- Closes the free end of a robot cleaner's brush roller and carries it in a bearing.
- Distances count outward from the end face of the roller's hollow core.
- Core: ABS, bore 17.6 mm at the end face, narrowing inward by 0.6 degrees a side.
- Blades and bristle strips lie in channels along the core. Their feet reach the end face, 27 mm across; the bristles themselves and the blades' lips start 3.5 mm further in.
- Ball bearing: bore 4 mm, inner ring 5.6 mm across, 4 mm wide, with its near face at 2.6 mm. Its holder is fixed and begins at the same distance, where it is 17 mm square with corners rounded to 2 mm.
- The chamber round the roller has a 21 mm radius. Below, from 3 mm outward, a fixed guard comes within 13 mm of the roller's axis.
- 1,100 rpm; up to 15 N sideways when a cord jams.
- Hair winds towards this end. One per robot, 200,000 a year.

The strips' ends want to lift out of their channels at speed, so the plug is also a cap. Its rim reaches 3 mm back over the core with 0.1 mm of room round the 27 mm feet, 0.06 mm at the flange, and stops short of the bristles.

An 8 mm spigot centres it in the bore. It tapers as the bore does and leaves 0.03 mm a side for adhesive. ABS bonds well to the ABS core, and one moulding includes the journal, so there is no steel pin to fit.

The journal measures 3.95 mm, and three crush ribs along it grip the bearing. Before it, a shoulder 5.4 mm across touches only the inner ring and keeps the turning flange 0.6 mm off the fixed holder. The 15 N act 2 mm out from the shoulder: 30 N mm / 6.05 mm³ = 5 MPa. The spigot is hollow, with a wall of about 2 mm, so that it doesn't sink. The mould parts at the flange.

Two details guard the bearing:

- The crush ribs are 0.4 mm wide, with their tips on a 4.09 mm circle. A plain 4.09 mm journal would be 2.2% larger than the bearing's bore, and a solid ABS journal squeezed from all round yields at about 45 MPa x 0.65 / 2,300 MPa = 1.3%. Pressing it in would take about 45 MPa x 46 mm² x 0.25 = 520 N, through a flange 2 mm thick. The ribs touch the bore on only 3 x 0.4 x 3.4 = 4.1 mm². They are too low to spread freely, but even at three times the yield stress they take 135 MPa x 4.1 mm² x 0.25 = 140 N.
- Through an open 0.6 mm gap, hair would wind onto the shoulder and work into the bearing. So the flange has a collar round the holder, 23.4 mm inside and 25 mm outside, that reaches out to 4.5 mm. It overlaps the holder by 1.9 mm and clears its corners and the guard by 0.5 mm. Taut hair stays on the collar; only a loose end could still slip in over the holder's flat sides, where the room widens to 3.2 mm.

CAD program (build123d, mm):

```python
"""Roller idle plug."""

from functools import cache
from build123d import *

DRAFT = 0.6  # degrees
PRESS = 0.09
CORE_D = 22


def discs(points, d):
    with BuildSketch() as sketch:
        with Locations(*[tuple(p) for p in points]):
            Circle(d / 2)
    return sketch.sketch


def disc(d, x=0, y=0):
    return discs([(x, y)], d)


def outline(*points):
    area = sum(a[0] * b[1] - a[1] * b[0] for a, b in zip(points, points[1:] + points[:1]))
    with BuildSketch() as sketch:
        Polygon(*(points if area > 0 else points[::-1]), align=None)
    return sketch.sketch


def prism(sketch, z0, z1, angle=DRAFT, on=Plane.XY):
    """The sketch, true to size at z0 and drawn in by the draft angle toward z1."""
    way = 1 if z1 > z0 else -1
    with BuildPart() as body:
        extrude(Pos(0, 0, z0) * sketch, abs(z1 - z0), dir=(0, 0, way))
    solids = body.solids()
    if angle:
        neutral = Plane((0, 0, z0), z_dir=(0, 0, way))
        solids = [s.draft([f for f in s.faces() if abs(f.normal_at().Z) < 0.01], neutral, angle) for s in solids]
    return Part() + [s.moved(on.location) for s in solids]


def pocket(sketch, z0, z1, angle=DRAFT, on=Plane.XY):
    add(prism(sketch, z0, z1, angle, on), mode=Mode.SUBTRACT)


def turned(*points, arc=360, start=0):
    """A profile of (radius, z) revolved about z."""
    with BuildPart() as body:
        revolve(Plane.XZ.rotated((0, 0, start)) * outline(*points), Axis.Z, arc)
    return body.part


CORE_WALL = 2.2
CHANNEL_D = 27
RIM_L = 3


def core_plug(bore):
    """Flange on z = 0 to 2, spigot and rim toward -z."""
    r, rim = CORE_D / 2 - CORE_WALL - 0.03, CHANNEL_D / 2 + 0.1
    add(turned((0, 2), (rim + 1.4, 2), (rim + 1.5, 0), (rim + 1.4, -RIM_L), (rim, -RIM_L), (rim - 0.04, 0), (r, 0), (r - 0.08, -8), (r - 2, -8), (r - 2.1, 0), (bore, 0), (bore - 0.1, -6.5), (0, -6.5)))


@cache
def make_roller_idle_plug():
    with BuildPart() as plug:
        core_plug(2.2)
        add(turned((0, 2), (2.7, 2), (2.7, 2.6), (1.975, 2.6), (1.975, 6.3), (1.7, 6.6), (0, 6.6)))
        rib = turned((1.5, 2.3), (2 + PRESS / 2, 2.3), (2 + PRESS / 2, 6), (1.9, 6.3), (1.5, 6.3), arc=11.2)  # 0.4 wide; the bearing crushes it
        add([Rot(0, 0, 60 + 120 * k) * rib for k in range(3)])
        add(turned((11.7, 2), (12.5, 2), (12.47, 4.5), (11.73, 4.5)))  # collar round the bearing's holder, against hair
        pocket(disc(5), 0, -6.5, 0)
    return plug.part


result = make_roller_idle_plug()
```
